A foot of a toy robot rolls on two wheels with one gear between them, all fixed to this shaft. Positions are in mm from the foot's middle plane.

Neighbours:
- Wheels: blind bores of 1.97, 4.1 deep, that bottom on the shaft's ends. Their inner faces must stand at ±14.2.
- Bushes: 2.15 bore, from 10.8 to 14.05 on each side.
- Gear: inner face at +4.5, hub end at +10.5. It is put on from the positive end, must stop at +4.5 by itself, and its bore can be chosen to suit.
- Housing: a bore of 3.2 or more surrounds the shaft between gear and far bush.

Duty: 49 N mm peak torque in both directions, 4 N of weight, start and stop. Indoors, no lubrication. The parts must not slip or need glue.

Volume: 400,000 a year.

The wheels set the length: 2 x (14.2 + 4.1) = 36.6 mm. They also set 2.0 mm at both ends, a press of 0.03 in their bores, and the same diameter runs in the bushes. In torsion that gives 16 x 49 / (π x 2³) = 31 MPa, well within mild steel.

The gear is the difficult neighbour, because it has to pass a wheel's knurl before it reaches its own. Its seat is therefore thicker, 2.3 mm, and runs from +4.5 to +10.0. The gear slides freely over the 2.0 mm end and presses only where it belongs. A collar, 3.0 mm across and 0.9 mm long, stops it at +4.5 and still passes the housing's 3.2 mm bore.

Turning would waste wire and time at this volume. A header cuts the wire, reduces both ends and upsets the collar. C10C is soft enough to form that way. Knurls under gear and wheels carry the torque without glue, and stay clear of the bushes. Nickel plating keeps rust off. Both ends are chamfered for pressing.

CAD program (CadQuery, mm):

```python
"""Axle. Knurled under the gear and both wheels."""

import cadquery as cq

GEAR_STEP = 2.4
FIRST_PLANE = 11.7
AXLE_D = 2
AXLE_HALF = 18.3
AXLE_SEAT, AXLE_COLLAR = 2.3, (3, 0.9)  # the gear passes over the wheel's knurl, and is pressed on a thicker seat, against a collar of this diameter and length
COVER_LOW = 13.2
BUSH_LENGTH = 2.4


def turned(profile):
    """A round body about an upright axis, from (diameter, z) steps."""
    points = [(0, profile[0][1]), *((d / 2, z) for d, z in profile), (0, profile[-1][1])]
    return cq.Workplane("XZ").polyline(points).close().revolve(360, (0, 0), (0, 1))


GEAR_PLANES = [FIRST_PLANE - k * GEAR_STEP for k in range(4)]
HUB_END = COVER_LOW - BUSH_LENGTH - 0.3  # of the axle gear
AXLE_STEPS = [(AXLE_D - 0.6, -AXLE_HALF), (AXLE_D, 0.3 - AXLE_HALF), (AXLE_D, GEAR_PLANES[3] - AXLE_COLLAR[1] - 0.2), (AXLE_COLLAR[0], GEAR_PLANES[3] - AXLE_COLLAR[1]), (AXLE_COLLAR[0], GEAR_PLANES[3]),
              (AXLE_SEAT, GEAR_PLANES[3]), (AXLE_SEAT, HUB_END - 0.5), (AXLE_D, HUB_END - 0.1), (AXLE_D, AXLE_HALF - 0.3), (AXLE_D - 0.6, AXLE_HALF)]

result = turned(AXLE_STEPS)
```
